- This part guides the sliding pin of a robot's slewing stop, and holds the two crush tubes that it runs into.
- Datum: a machined face on the cast-iron base, 124 mm wide, 328 mm long along the travel and 33 mm thick, with its middle 385 mm from the slewing axis.
- Pin: a foot 70 wide, 80 long and 40 mm high slides on the face. A 50 mm round pin stands on it, with a 2 mm root radius.
- Free travel is 52 mm either way from the middle; a crash adds 67 mm.
- Tubes: 40 mm across and 112 mm long, in line with the travel, axes 25 mm above the face. Their far ends are tapped M8. They must be replaceable.
- Room: the turning dog sweeps 58 mm above the face. Lifting eyes begin 231 mm either side of the middle with their collars, and 242 mm with their rings, which are 63 mm across.
- Crash load: 145 kN along the travel, into either end. The dog pushes the pin between 58 and 88 mm above the face, so the crash also tips the foot, with about 145 x (73 - 25) = 7,000 N m.
- Number needed: 400 a year.

Two tubes, the travel and the foot add up to 2 x (52 + 112) + 80 = 408 mm of channel. With 25 mm end walls the block is 458 mm long, which just fits between the lifting eyes. Its 55 mm height passes 3 mm under the dog. Its ends reach 65 mm beyond the machined face, so all screws and dowels into the base lie within 145 mm of the middle.

The channel is milled from below, 70.5 mm wide and 40.5 mm deep. A 54 mm slot from above lets the pin through and leaves a lip over each side of the foot. An M8 screw through each end wall holds a tube. Its head stands 8 mm out, 5 mm short of the lifting eye's ring. No key gets in there, and the ring can't turn past the block, so a tube is changed with the block unscrewed and lifted off its dowels.

Four 16 mm dowels take the crash: 145,000 / (4 x 201) = 180 MPa of shear. They share it only if all four fit, so their holes go right through and are reamed together with the base. The two then stay a pair. Eight M12 screws, with sunk heads, hold the block down. In a crash the foot tips up against the lips. With the pressure spread over half its length at each end, the lever is 53 mm and the lift 7,000 / 0.053 = 132 kN. That is 66 kN a side, 16 mm inside the screws, and each side wall pivots on its outer edge, 13 mm outside them, so its screws must bear 66 x (16 + 13) / 13 = 147 kN. The nearest one, of class 12.9, bears only 82 kN, but the wall is stiff against twist and brings in the others: the side's four bear 4 x 82 = 328 kN. The nearest may stretch, so all eight are replaced after a crash. Each lip is 14.5 mm thick, and is sheared over 40 mm with 66,000 / (40 x 14.5) = 114 MPa, or up to twice that where a screw's counterbore takes 20 mm of its root. C45 tears at about 350 MPa, so the lips hold, but they may bend, and must be looked at after a crash.

C45 flat bar, 120 mm wide, needs little more than sawing, milling and drilling. The walls beside the dowels are thin, 3.75 and 5 mm.

CAD program (build123d, mm):

```python
"""J1 stop block."""

import math
from collections import namedtuple
from types import SimpleNamespace as Sizes
from build123d import *

LEFT, RIGHT = -1, 1
LEAD_IN = 1
CLEARANCE = {3: 3.4, 4: 4.5, 5: 5.5, 6: 6.6, 8: 9, 10: 11, 12: 13.5, 16: 17.5, 20: 22}  # ISO 273
COUNTERBORE = {6: 11, 8: 15, 10: 18, 12: 20, 16: 26, 20: 40}
BASE_HIGH = 235
J1_STOP = Sizes(x=385, sole=BASE_HIGH + 3, wide=120, high=55, end=25, pad=328, pin=50, pin_high=88, root=2, foot=70, foot_long=80, foot_high=40, travel=52, play=0.5,
                screws=[(x, y) for x in (-47, 47) for y in (-145, -45, 45, 145)], dowels=[(x, y) for x in (-47, 47) for y in (-95, 95)])
CRUSH_TUBE = Sizes(d=40, wall=4, long=112, floor=12, z=25, screw=8)
STOP_CHANNEL = 2 * (J1_STOP.travel + CRUSH_TUBE.long) + J1_STOP.foot_long


def corners_of(profile):
    """The half section of a round piece, from (diameter, z) corners; a third number chamfers that corner."""
    spots, points = [Vector(p[0] / 2, 0, p[1]) for p in profile], []
    for k, corner in enumerate(profile):
        beside = (spots[k - 1], spots[(k + 1) % len(spots)])
        points += [spots[k] + (other - spots[k]).normalized() * corner[2] for other in beside] if len(corner) > 2 else [spots[k]]
    return points


def section(profile):
    return Face(Wire.make_polygon(corners_of(profile)))


def spun(profile):
    return Solid.revolve(section(profile), 360, Axis.Z)


FLIP = Rot(180, 0, 0)


def up(z):
    return Pos(0, 0, z)


def facing(side, y=0, x=0, z=0):
    """A place whose z points to the left or to the right."""
    return Pos(x, y, z) * Rot(-90 * side, 0, 0)


def spots_on(place, points):
    return [place * Pos(u, v, 0) for u, v in points]


Seat = namedtuple("Seat", "place d deep cast fit lead_in", defaults=(False, True))  # a round face or bore; cast: the hole that is there before
Drilled = namedtuple("Drilled", "place d deep tap pitch thread flat sink ream", defaults=(0, 0, 0, False, 0, 0))


def plain(places, size, deep):
    return [Drilled(p, CLEARANCE[size], deep + 1) for p in places]


def counterbored(places, size, deep):
    """The head's seat lies one size down, so that the head is flush."""
    return [Drilled(p, COUNTERBORE[size], size, flat=True) for p in places] + plain(places, size, deep)


def reamed(places, d, deep):
    return [Drilled(p, d - (0.5 if d > 13 else 0.2), deep, ream=d) for p in places]


def room_of(cut):
    """What a seat or a hole takes away."""
    if isinstance(cut, Seat):
        mouth = [(cut.d, -LEAD_IN), (cut.d + 2 * LEAD_IN, 0)] if cut.fit and cut.lead_in else [(cut.d, 0)]
        return spun([(0, -cut.deep), (cut.d, -cut.deep), *mouth, (0, 0)]).moved(cut.place)
    mouth = [(cut.d, 0)]
    if cut.tap:
        mouth = [(cut.d, -cut.thread), (cut.tap, -cut.thread), (cut.tap, 0.3)]
    if cut.ream:
        mouth = [(cut.ream, -cut.deep), (cut.ream, 0)]
    if cut.sink:
        mouth = [(cut.d, (cut.d - cut.sink) / 2), (cut.sink, 0)]
    point = 0 if cut.flat else cut.d / 2 / math.tan(math.radians(59))
    return spun([(0, -cut.deep - point), (cut.d, -cut.deep), *mouth, (0, mouth[-1][1])]).moved(cut.place)


def take(*solids):
    add(list(solids), mode=Mode.SUBTRACT)


def machine(cuts):
    if cuts:
        take(*map(room_of, cuts))


STOP_SLOT, CHANNEL_CORNER = (STOP_CHANNEL + 8, J1_STOP.pin + 2 * J1_STOP.root), 11
CRUSH_TUBE_SEATS = [facing(-side, side * STOP_CHANNEL / 2, z=CRUSH_TUBE.z) for side in (LEFT, RIGHT)]
CRUSH_TUBE_SCREWS = [seat * up(-J1_STOP.end) * FLIP for seat in CRUSH_TUBE_SEATS]
STOP_BLOCK_HOLES = counterbored(spots_on(up(J1_STOP.high), J1_STOP.screws), 12, J1_STOP.high) + plain(CRUSH_TUBE_SCREWS, CRUSH_TUBE.screw, J1_STOP.end)
STOP_BLOCK_DOWELS = reamed(spots_on(up(J1_STOP.high), J1_STOP.dowels), 16, J1_STOP.high + 2)  # right through, so that block and base are reamed together

with BuildPart() as block:
    Box(J1_STOP.wide, STOP_CHANNEL + 2 * J1_STOP.end, J1_STOP.high, align=(Align.CENTER, Align.CENTER, Align.MIN))
    with BuildSketch():
        RectangleRounded(J1_STOP.foot + J1_STOP.play, STOP_CHANNEL, CHANNEL_CORNER)
    extrude(amount=J1_STOP.foot_high + J1_STOP.play, mode=Mode.SUBTRACT)
    with BuildSketch(Plane.XY.offset(J1_STOP.foot_high)):
        SlotOverall(*STOP_SLOT, rotation=90)
    extrude(amount=J1_STOP.high, mode=Mode.SUBTRACT)
    machine(STOP_BLOCK_HOLES + STOP_BLOCK_DOWELS)

result = block.part
```
